The last piece of a robot arm carries the tool and houses a small circuit board. Datum: z = 0 on the tool face, z toward the arm; angles from the dowel.

- Tool face to ISO 9409-1-50-4-M6: 63 mm across, four M6 on a 50 mm circle at 45°, a 31.5 H7 recess 6 mm deep, a 6 mm dowel on the same circle.
- At z = 28.5 a ring 76 mm across bolts on, with ten M3 screws on a 63 mm circle, the first at 18°. Its 54 mm spigot reaches in 2 mm.
- The board is 52 mm across, on three M2.5 screws on a 44 mm circle at ±70 and 180°, with a 0.5 mm insulator under its rim. Its underside needs 4 mm of free depth in the middle.
- An M8x1 socket enters from the side at 0°, z = 21.5.
- Load: 10 kg, and 70 Nm of bending in a stop.
- IP54.
- 1000 a year.

Recess, spigot bore and faces all share one axis, so the piece is turned from 6061-T6 bar, then drilled, tapped and anodised.

It is 76 mm across like the ring, and necks down to the standard's 63 mm for the last 6 mm. From the arm's side, a 54 mm room takes the ring's spigot and the board, which lies with its insulator on a ledge at z = 15. A 38 mm well, 4.5 mm deep, clears the parts under the board.

The well stays that small because the M6 holes rise round it. They are blind, so no splash gets through, and end under the ledge. Between well and tool recess, 4.5 mm of floor remains.

A 70 Nm stop is hardest when it bends the flange about the line through two opposite M6: the outermost M6 then pulls 70 / (2 × 0.025) = 1.4 kN. Its thread is 9.6 mm long, 1.6 times the diameter, which suits aluminium.

The side socket has a flat seat, 12 mm across, for its collar.

The joint with the ring is sealed with silicone liquid gasket, since splash would creep between bare faces to the board, and miss IP54. A thin, unbroken bead goes all the way round this face, on the 5 mm outside the M3 holes, before the ring is screwed on. There it keeps splash out of the holes too, and what squeezes out is wiped off. The silicone is a neutral-curing one, as the acid from the common kind attacks the board's copper.

CAD program (CadQuery, mm):

```python
"""Tool flange. Here z = 0 lies 34 mm above the tool face, which is at z = -34; z still points toward the arm."""

import math
import cadquery as cq


FLANGE_OFFSET = 94
PITCH = {2: 0.4, 2.5: 0.45, 3: 0.5, 4: 0.7, 5: 0.8, 6: 1, 8: 1.25, 10: 1.5}
LEAD_IN = 0.5


class SMALL:
    d = 76
    pcd = 62
    count = 10
    step = 360 / count


class WRIST:
    centre = 60


class TOOL:
    length = FLANGE_OFFSET - WRIST.centre
    ring = 5.5
    room = 54
    ledge = 19
    well = 4.5
    well_d = 38
    nose = 6
    board_pcd = 44
    socket_z = 12.5


class ISO9409:  # ISO 9409-1-50-4-M6
    d = 63
    pcd = 50
    m = 6
    thread = 9.6
    recess = 31.5
    recess_depth = 6
    dowel = 6


def polar(r, angle):
    return (r * math.cos(math.radians(angle)), r * math.sin(math.radians(angle)))


def lean(depth, angle):
    return depth * math.tan(math.radians(angle))


def turned(points):
    """A round piece, from the (radius, z) corners of its half section."""
    return cq.Workplane("XZ").polyline(points).close().revolve(360, (0, 0, 0), (0, 1, 0))


def drill_depth(m, thread):
    return thread + 2 * PITCH[m]


def tapped(m, thread):
    """A blind tapped hole going down from the origin: thread, core hole and drill point."""
    core, deep = (m - PITCH[m]) / 2, drill_depth(m, thread)
    return turned([(0, 0), (m / 2, 0), (m / 2, -thread), (core, -thread), (core, -deep), (0, -deep - lean(core, 20))]).val()


TOOL_BOARD_SCREWS = [polar(TOOL.board_pcd / 2, angle) for angle in (-70, 70, 180)]
TOOL_SOCKET = cq.Workplane("YZ", origin=(SMALL.d / 2 - 1, 0, -TOOL.socket_z))


def tool_body_profile():
    r, nose, room, recess, z = SMALL.d / 2, ISO9409.d / 2, TOOL.room / 2, ISO9409.recess / 2, -TOOL.length
    return [(recess + LEAD_IN, z), (nose - LEAD_IN, z), (nose, z + LEAD_IN), (nose, z + TOOL.nose), (r - 3, z + TOOL.nose), (r, z + TOOL.nose + 2), (r, -TOOL.ring), (room + LEAD_IN, -TOOL.ring),
            (room, -TOOL.ring - LEAD_IN), (room, -TOOL.ledge), (TOOL.well_d / 2, -TOOL.ledge), (TOOL.well_d / 2, -TOOL.ledge - TOOL.well), (0, -TOOL.ledge - TOOL.well), (0, z + ISO9409.recess_depth), (recess, z + ISO9409.recess_depth), (recess, z + LEAD_IN)]


ring_screw = tapped(3, 7.5)
board_screw = tapped(2.5, 5.5)
tool_screw = tapped(ISO9409.m, ISO9409.thread)

# for the ring; liquid gasket goes on the face outside these
ring_holes = (
    cq.Workplane("XY", origin=(0, 0, -TOOL.ring))
    .polarArray((SMALL.pcd + 1) / 2, SMALL.step / 2, 360, SMALL.count)
    .eachpoint(lambda loc: ring_screw.moved(loc), True)
)
board_holes = (
    cq.Workplane("XY", origin=(0, 0, -TOOL.ledge))
    .pushPoints(TOOL_BOARD_SCREWS)
    .eachpoint(lambda loc: board_screw.moved(loc), True)
)
tool_holes = (
    cq.Workplane("YX", origin=(0, 0, -TOOL.length))
    .polarArray(ISO9409.pcd / 2, 45, 360, 4)
    .eachpoint(lambda loc: tool_screw.moved(loc), True)
)
dowel_hole = cq.Workplane("XY", origin=(ISO9409.pcd / 2, 0, -TOOL.length)).circle(ISO9409.dowel / 2).extrude(7)

result = (
    turned(tool_body_profile())
    .cut(ring_holes)
    .cut(board_holes)
    .cut(tool_holes)
    .cut(dowel_hole)
    .cut(TOOL_SOCKET.circle(6).extrude(3))
    .cut(TOOL_SOCKET.circle(4).extrude(-12))
)
```
